This is the load-bearing inside of a robot finger's first link, between the knuckle and the middle joint. Datum: the knuckle's pin; x runs toward the fingertip, z toward the pad.

1. The knuckle's fixed tongue is 6.4 mm wide and 11 mm in diameter. A heel on its back side reaches x 5.65, and must stop this link at straight.
2. The next link turns on a pin at x 29. Its slot is 7 mm wide, with the floor 5.8 mm beyond that pin.
3. Both pins are 3 mm steel, 12 mm long. Each stays fixed in the link nearer the fingertip.
4. A tendon eye stands on the pad side at x 20.6, on a foot 2.4 × 4.8 mm whose sole is at z 0.
5. An outer sleeve with a bore of 12.2 × 11.2 mm slides on from the front.
6. Each joint bends 90°. With 300 g on the fingertip, the heel pushes with 88 N.

Yearly need: 120.

Two joints 29 mm apart leave a short body, so I make it one piece: a fork at the knuckle and a tongue at the far end. It is sintered in PA12, which forms both without tooling.

The body is 12 × 11 mm and fits the sleeve with 0.1 mm a side. The fork's slot is 7 mm wide, which leaves two ears of 2.5 mm. The heel's 88 N puts 88 / (2 × 2.5 × 3) = 5.9 MPa on their pin holes. The slot's floor at x 5.8 meets the heel just past straight.

The ears' holes are printed at 2.77 mm and reamed to 2.97 mm to grip the pin, with a small lead-in outside. The tongue's hole is drilled to 3.2 mm and turns. The tongue is 6.4 mm wide and carries its own heel for the next link.

A pocket 2.5 × 4.9 mm, 5.5 mm deep, takes the tendon eye's foot, so the cord's sideways pull bears on its walls.

The model, in CadQuery:

```python
"""Base core."""

import cadquery as cq

PLAY = 0.3  # between printed faces that move
SEAT = 0.1  # a side, where printed pieces are pushed together or bonded
PIN_D = 3  # ISO 2338 dowels
REAMED, DRILLED = -0.03, 0.2  # on the diameter, as finished: a hole that grips its pin or bearing, and one that turns on its pin
STOCK = 0.2  # a reamed hole in nylon is drawn as it is printed, so much under its finished size
TIGHT, FREE = STOCK - REAMED, DRILLED - 0.05  # as printed: a gripping hole under its pin (2.77, then reamed to 2.97), a turning one over it
WIDTH, HEIGHT, TONGUE, PAD_R, BACK_R = 12, 11, 6.4, 1, 2.4
HEEL_DROP = 3.8  # the tongue's heel is the stop at straight
BASE_L = 29
EYE_X = 20.6
EYE_L = 2.4
EYE_W = 4.8

r, y = HEIGHT / 2, WIDTH / 2
shoulder = r + PLAY
reach = shoulder - PLAY / 2
end = BASE_L - shoulder

# A core's section
section = (
    cq.Workplane("YZ", origin=(-r, 0, 0))
    .rect(WIDTH, HEIGHT)
    .extrude(end + r)
    .edges("|X and <Z")
    .fillet(BACK_R)
    .edges("|X and >Z")
    .fillet(PAD_R)
)

# A core's body up to end, with two round ears about the pin at the origin. The ears' square backs stop a sleeve.
backs = cq.Workplane(origin=(r / 2, -y, -r)).box(shoulder - r / 2, WIDTH, r, centered=False)
slot_w = TONGUE + 2 * PLAY
slot = cq.Workplane(origin=(-r, -slot_w / 2, -r)).box(shoulder + r, slot_w, HEIGHT, centered=False)

# lead-in for the pin
pin_r, lead_r = (PIN_D - TIGHT) / 2, (PIN_D + 0.6) / 2
pin_hole = (
    cq.Workplane("XY")
    .polyline([(0, -y), (lead_r, -y), (pin_r, -y + 0.3), (pin_r, y - 0.3), (lead_r, y), (0, y)])
    .close()
    .revolve(360, (0, 0, 0), (0, 1, 0))
)

fork = (
    cq.Workplane(origin=(0, -y, -r))
    .box(end, WIDTH, HEIGHT, centered=False)
    .union(cq.Workplane("XZ").circle(r).extrude(y, both=True))
    .intersect(section)
    .faces(">X")
    .edges()
    .chamfer(0.4)
    .union(backs)
    .cut(slot)
    .cut(pin_hole)
)

# A round tongue about the pin, with the heel that stops the next link just past straight.
tongue = (
    cq.Workplane("XZ", origin=(BASE_L, 0, 0))
    .polyline([(-shoulder, -r), (r / 2, -r), (reach, -HEEL_DROP), (reach, 0), (0, r), (-shoulder, r)])
    .close()
    .extrude(TONGUE / 2, both=True)
    .union(cq.Workplane("XZ", origin=(BASE_L, 0, 0)).circle(r).extrude(TONGUE / 2, both=True))
    .cut(cq.Workplane("XZ", origin=(BASE_L, 0, 0)).circle((PIN_D + FREE) / 2).extrude(TONGUE, both=True))
)

# the tendon eye's seat
eye_seat = cq.Workplane(origin=(EYE_X, 0, 0)).rect(EYE_L + SEAT, EYE_W + SEAT).extrude(HEIGHT)

result = fork.union(tongue).cut(eye_seat)
```
